Behind the elbow of a welding robot, a 6 kg wire feeder must be carried from an upright face with four M8 threads in a level row, 38 mm apart and 12 mm above its lower edge. Taking that face and the first thread as datum, the feeder's underside lies 27 mm above the row on a 3 mm insulating sheet, and its four M6 threads are 33 and 148 mm behind the face, 12 mm before and 118 mm past the first thread, with insulating bushes of 8.8 mm on their screws; its terminal block hangs down from 176 mm behind the face. The feeder's centre of mass is 100 mm behind the face and 75 mm above its seat, starts and stops load it with five times its weight, and 1,500 brackets a year are wanted.

The bracket is a shelf on one bend. I choose S235 plate, 4.76 mm thick, laser cut and folded once with a 5 mm inside radius; a welded angle would add a joint at a heavily loaded line.

The load is 6 × 9.81 × 5 = 294 N at a lever of √(100² + 75²) = 125 mm, so 37 N m. Across the 162 mm width the bend sees 37,000 / (162 × 4.76² / 6) = 60 MPa, about a quarter of the yield strength.

The deck's top lies 24 mm above the screw row, which leaves the 3 mm for the sheet. It ends 173 mm behind the face, 3 mm short of the terminal block.

The flange hangs 30 mm down the face and reaches 16 mm below the screws. It bears on the lower edge of the face, 12 mm below them. The centre of mass lies √(100² + 114²) = 152 mm from that edge, so the four M8 share 294 × 0.152 / 0.012 = 3.7 kN. The plate is loaded most at the screw row, √(100² + 102²) = 143 mm from the centre of mass, where four 9 mm holes leave 126 mm of its width: 294 × 143 / (126 × 4.76² / 6) = 88 MPa, under two fifths of the yield strength. The feeder's holes are 9 mm, to take the insulating bushes.

CAD program (build123d, mm):

```python
"""Feeder bracket.

Z points up. The upright face lies at x = -112, and the feeder stands behind it, toward -X.
The first thread, the right-hand one as one looks at the face, is at y = -48, z = 76; the row runs toward +Y.
"""

import math
from typing import NamedTuple
from build123d import *

X, Y, Z = Vector(1, 0, 0), Vector(0, 1, 0), Vector(0, 0, 1)


def at_x(x, z=0):
    """The plane of (y, z) at this x."""
    return Plane((x, 0, z), Y, X)


def at_z(z):
    return Plane.XY.offset(z)


def facing(origin, way, turn=0):
    """A place whose Z points along way."""
    return Plane(origin, Y if abs(Vector(way).X) > 0.9 else X, way).location * Rot(0, 0, turn)


def polar(radius, angle, centre=(0, 0)):
    return centre[0] + radius * math.cos(math.radians(angle)), centre[1] + radius * math.sin(math.radians(angle))


def spots(plane, points):
    return [plane.from_local_coords(point) for point in points]


def grid(us, vs):
    return [(u, v) for u in us for v in vs]


def box(u0, u1, v0, v1):
    return [(u0, v0), (u1, v0), (u1, v1), (u0, v1)]


class Metric(NamedTuple):
    pitch: float
    tap_drill: float
    clearance: float
    head: float
    counterbore: float
    key: float


METRIC = {3: Metric(0.5, 2.5, 3.4, 5.5, 6.5, 2.5), 4: Metric(0.7, 3.3, 4.5, 7, 7.5, 3), 5: Metric(0.8, 4.2, 5.5, 8.5, 9.5, 4),
          6: Metric(1, 5, 6.6, 10, 11, 5), 8: Metric(1.25, 6.8, 9, 13, 14, 6), 10: Metric(1.5, 8.5, 11, 16, 17, 8)}
STOCK = 3  # on the machined faces of castings
LEAD_IN = 0.5
MARK = 0.8  # depth of the lines that the zeros are set by
RECESSES = {1: (1.4, 0.75), 1.5: (2.1, 1.15), 1.8: (2.4, 1.35), 2: (2.7, 1.5)}  # O-ring cord: width and depth, for a squeeze of 25%


class Bolts(NamedTuple):
    """Socket screws: spots on the joint face, the way to their heads, and the thickness that they clamp."""
    spots: list
    way: Vector
    d: int
    length: float
    grip: float
    washer: float = 0


class Drill(NamedTuple):
    """Holes from spots down against way. kind: drill, flat (square bottom), ream or tap."""
    spots: list
    way: Vector
    d: float
    depth: float
    kind: str = "drill"
    above: float = 0
    thread: tuple = ()  # diameter, pitch, depth

    @property
    def drilled(self):
        """Diameter and depth of the drill, which goes ahead of a reamer."""
        return (round(self.d) - (0.2 if self.d < 13 else 0.5), self.depth + 1) if self.kind == "ream" else (self.d, self.depth)


class Seat(NamedTuple):
    """A round seat below at. opening: the hole that is there before it is cut. root: the radius round its floor."""
    at: tuple
    way: Vector
    d: float
    depth: float
    opening: float = 0
    lead: float = LEAD_IN
    above: float = 0
    root: float = 0


class Round(tuple):
    """A corner (diameter, z) of a turned section that takes a radius."""

    def __new__(cls, d, z, radius):
        corner = super().__new__(cls, (d, z))
        corner.radius = radius
        return corner


class Flat(NamedTuple):
    """A machined face: all goes that stands over the plane, toward way, within u0, u1, v0, v1."""
    plane: Plane
    way: Vector
    limits: tuple
    above: float = STOCK + 1
    corner: float = 0  # a pocket has round corners


class Groove(NamedTuple):
    """An O-ring groove in a face that looks toward way; its middle runs round circles (u, v, radius)."""
    plane: Plane
    way: Vector
    wheels: list
    cord: float = 1.8


class Scribe(NamedTuple):
    """A V-shaped zero line in a face that looks toward way."""
    start: Vector
    end: Vector
    way: Vector


THIN = 1.52
THICK = 4.76
THIN_RADIUS = 1.6
SHELF_REAR = -112
BRACKET_BOLTS = Bolts(spots(at_x(SHELF_REAR), grid((-48, -10, 28, 66), [76])), -X, 8, 20, THICK)
BRACKET_TOP, INSULATOR = 100, 3
FEEDER_FLOOR = BRACKET_TOP + INSULATOR
FEEDER_BOLTS = Bolts(spots(at_z(FEEDER_FLOOR), grid((-260, -145), (-60, 70))), -Z, 6, 20, THICK + INSULATOR + 2)


def steps(start, *lengths):
    """(diameter, where it ends) for each step of a shaft or a bore."""
    points = []
    for d, end in lengths:
        points += [(d, start), (d, end)]
        start = end
    return points


def section_of(outside, inside=None):
    return outside + (inside or [(0, outside[0][1]), (0, outside[-1][1])])[::-1]


def rounded(corners, radius=0):
    """A polygon with round corners; a third number gives a corner a radius of its own."""
    with BuildSketch() as outline:
        Polygon(*[corner[:2] for corner in corners], align=None)
        for corner in corners:
            if r := corner[2] if len(corner) > 2 else radius:
                fillet(outline.vertices().sort_by_distance((*corner[:2], 0))[0], r)
    return outline.sketch


def belt(wheels):
    """The outline of tangents round circles (u, v, radius), anticlockwise; a negative radius is a hollow."""
    normals = []
    for (u0, v0, r0), (u1, v1, r1) in zip(wheels, wheels[1:] + wheels[:1]):
        normals.append(math.degrees(math.atan2(v1 - v0, u1 - u0) - math.acos((r0 - r1) / math.hypot(u1 - u0, v1 - v0))))
    with BuildSketch() as outline:
        with BuildLine():
            for k, (wheel, following) in enumerate(zip(wheels, wheels[1:] + wheels[:1])):
                wrap = (normals[k] - normals[k - 1]) % math.copysign(360, wheel[2])
                ThreePointArc(*[polar(wheel[2], normals[k - 1] + wrap * part, wheel) for part in (0, 0.5, 1)])
                Line(polar(wheel[2], normals[k], wheel), polar(following[2], normals[k], following))
        make_face()
    return outline.sketch


def disc(diameter, centre=(0, 0)):
    with BuildSketch() as outline:
        with Locations(centre):
            Circle(diameter / 2)
    return outline.sketch


def loop(wheels, grow=0):
    wheels = [(u, v, r + grow) for u, v, r in wheels]
    return belt(wheels) if len(wheels) > 1 else disc(2 * wheels[0][2], wheels[0][:2])


def pad(plane, outline, length, draft=0, edge=0):
    """The outline extruded from the plane (backward, if the length is negative), with draft, and a radius on its far edge."""
    way = math.copysign(1, length)
    with BuildPart() as solid:
        with BuildSketch():
            add(outline if way > 0 else outline.mirror(Plane.XZ))
        extrude(amount=abs(length), taper=draft)
        if edge:
            fillet(solid.faces().sort_by(Axis.Z)[-1].edges(), edge)
    return Plane(plane.origin, plane.x_dir, plane.z_dir * way) * solid.part


def broken(section, size=0.3):
    """The section with a lead-in chamfer on each square outside corner."""
    points = []
    for before, here, after in zip(section[-1:] + section, section, section[1:] + section[:1]):
        a, b = (Vector((p[0] - here[0]) / 2, p[1] - here[1]) for p in (before, after))
        if size and not isinstance(here, Round) and here[0] > 3 and abs(a.dot(b)) < 1e-6 and a.cross(b).Z < 0 and min(a.length, b.length) > 2.5 * size:
            points += [(here[0] + 2 * size * v.X / v.length, here[1] + size * v.Y / v.length) for v in (a, b)]
        else:
            points.append(here)
    return points


def turned(section, lead=0.3):
    with BuildPart() as solid:
        with BuildSketch(Plane.XZ):
            add(rounded([(corner[0] / 2, corner[1], getattr(corner, "radius", 0)) for corner in broken(section, lead)]))
        revolve(axis=Axis.Z)
    return solid.part


def cutters(feature):
    """The room that a machined feature takes."""
    if isinstance(feature, Flat):
        return [pad(feature.plane, rounded(box(*feature.limits), feature.corner), feature.above * feature.way.dot(feature.plane.z_dir))]
    if isinstance(feature, Groove):
        width, depth = RECESSES[feature.cord]
        return [pad(feature.plane, loop(feature.wheels, width / 2) - loop(feature.wheels, -width / 2), -depth * feature.way.dot(feature.plane.z_dir))]
    if isinstance(feature, Scribe):
        line = feature.end - feature.start
        return [pad(Plane(feature.start, line, feature.way), belt([(0, 0, MARK + 0.02), (line.length, 0, MARK + 0.02)]), -MARK, 45)]
    if isinstance(feature, Seat):
        mouth = feature.d + 2 * feature.lead
        wall = [Round(feature.d, -feature.depth, feature.root)] + ([(feature.d, -feature.lead), (mouth, 0)] if feature.lead else []) + [(mouth, feature.above + 0.01)]
        return [facing(feature.at, feature.way) * turned(section_of(wall), 0)]
    d, depth = feature.drilled
    size, _, length = feature.thread or (feature.d, 0, feature.depth)
    wall = steps(-depth, (d, -length), (size, feature.above)) if size > d else steps(-depth, (d, feature.above))
    hole = turned([(0, -depth - (0 if feature.kind == "flat" else 0.3 * d)), *wall, (0, feature.above)], 0)
    return [facing(spot, feature.way) * hole for spot in feature.spots]


def machine(*features):
    """Faces one by one, then all seats and holes."""
    for face in [feature for feature in features if isinstance(feature, Flat)]:
        add(cutters(face), mode=Mode.SUBTRACT)
    add([cutter for feature in features if not isinstance(feature, Flat) for cutter in cutters(feature)], mode=Mode.SUBTRACT)


class Panel:
    """One flat of a bent sheet, lying on its plane, with the flanges that are bent from it."""

    def __init__(self, plane, corners, thickness=THIN, radius=THIN_RADIUS):
        self.plane, self.corners, self.thickness, self.radius, self.flanges = plane, corners, thickness, radius, []

    def flange(self, a, b, angle, shape, corner=3):
        """Bends a flange from the edge a to b, which has the outside on its left. shape: its length, or its corners."""
        edge = Vector(b) - Vector(a)
        start = Pos(*a) * Rot(0, 0, math.degrees(math.atan2(edge.Y, edge.X)))
        pivot = self.thickness + self.radius if angle > 0 else -self.radius
        corners = shape if isinstance(shape, list) else [(0, 0), (edge.length, 0), (edge.length, shape, corner), (0, shape, corner)]
        child = Panel(Plane(self.plane.location * start * Pos(0, 0, pivot) * Rot(angle, 0, 0) * Pos(0, 0, -pivot)), corners, self.thickness, self.radius)
        self.flanges.append((start, edge.length, angle, pivot, child))
        return child

    def fold(self):
        add(pad(self.plane, rounded(self.corners), self.thickness))
        for start, width, angle, pivot, child in self.flanges:
            place = self.plane.location * start
            hinge = Axis((0, 0, pivot), (math.copysign(1, angle), 0, 0)).located(place)
            revolve(place * (Plane.XZ * rounded(box(0, width, 0, self.thickness)).face()), hinge, abs(angle))
            child.fold()


def through_sheet(bolts, offset=0):
    """Clearance holes in a sheet that lies so far over the joint face."""
    return Drill([p + bolts.way * offset for p in bolts.spots], bolts.way, METRIC[bolts.d].clearance, 0, "flat", THICK)


def sheet_piece(panel, *holes):
    with BuildPart() as sheet:
        panel.fold()
        machine(*holes)
    return sheet.part


def feeder_bracket_panel():
    front = SHELF_REAR - THICK - 5
    deck = Panel(at_z(BRACKET_TOP - THICK), [(-285, -76, 10), (front, -76), (front, 86), (-285, 86, 10)], THICK, 5)
    deck.flange((front, 86), (front, -76), -90, 30, 6)
    return deck


bushes = Drill([p - Z * INSULATOR for p in FEEDER_BOLTS.spots], Z, 9, THICK, "flat")

result = sheet_piece(feeder_bracket_panel(), through_sheet(BRACKET_BOLTS), bushes)
```
